- Upper half of the 29 mm round knob on a toy's hand lever. It is the surface the palm rests on.
- Mates at the ball's equator with a lower shell, which is plugged into the lever.
- From the equator plane and the ball's axis, the lower shell has a step 25.6 mm across and 1.5 mm high. On top of it runs a pointed ridge, 0.4 mm high, on a 23.6 mm circle.
- The two halves are joined at the factory, for good: a child must not be able to part them.
- A hand pushes or pulls the knob sideways with up to 22 N.
- It must feel smooth and look glossy. 200,000 a year.

A solid ball of 29 mm would cool slowly and sink at the surface, so this is a hollow half with an even 3.4 mm wall. It is moulded in ABS, with the parting at the equator and a polished cavity for the outside.

The rim is recessed 25.8 mm across and 1.5 mm deep, to slip over the lower shell's 25.6 mm step. The step centres the halves to within 0.1 mm. The weld takes the sideways hand force, and easily: if it is only 0.8 mm wide, it has 59 mm² round the 23.6 mm circle, and 22 N shears it with about 0.4 MPa, a small part of what welded ABS holds. The recess's floor is a flat ring about 1.9 mm wide, and the neighbour's pointed ridge lands near its middle. Ultrasonic welding melts that ridge and closes the ball without glue. A 0.4 mm lead-in helps the halves find each other.

The recess has 0.1 mm of play a side on the step, and leaves the rim 1.6 mm thick. At 25.6 mm across, like the step, it would have no play: with the scatter of moulding many pairs would jam before the ridge is down, and weld badly.

The shell has no undercut, so it leaves a plain two-part mould.

CAD program (build123d, mm):

```python
"""Ball top."""

from functools import cache
from math import radians, tan
from build123d import *

LEAD = 0.4  # lead-in chamfers
BALL_D = 29
BALL_WALL = 3.4
BALL_STEP_R, BALL_STEP_H = BALL_D / 2 - BALL_WALL / 2, 1.5  # the ball is two welded shells that meet in a step
BALL_STEP_PLAY = 0.1  # a side: the recess slips over the step, so that the weld's ridge can go down


def outline(*corners):
    """A polygon through (x, y), or (x, y, radius) where the corner is round."""
    with BuildSketch(mode=Mode.PRIVATE) as sketch:
        Polygon(*[corner[:2] for corner in corners], align=None)
        for corner in corners:
            if len(corner) > 2:
                fillet(sketch.vertices().sort_by_distance(corner[:2])[0], corner[2])
    return sketch.sketch


def bore(d, z0, z1, taper=0):
    """A hole that is entered at z0, with a lead-in, and has its size at z1."""
    way, mouth = 1 if z1 > z0 else -1, d / 2 + abs(z1 - z0) * tan(radians(taper))
    with BuildPart(mode=Mode.PRIVATE) as feature:
        revolve(Plane.XZ * outline((0, z0), (mouth + LEAD, z0), (mouth, z0 + way * LEAD), (d / 2, z1), (0, z1)), Axis.Z)
    add(feature.part, mode=Mode.SUBTRACT)


@cache
def make_ball_top():
    with BuildPart() as shell:
        Sphere(BALL_D / 2)
        Sphere(BALL_D / 2 - BALL_WALL, mode=Mode.SUBTRACT)
        split(bisect_by=Plane.XY)
        bore(2 * (BALL_STEP_R + BALL_STEP_PLAY), 0, BALL_STEP_H)
    return shell.part


result = make_ball_top()
```
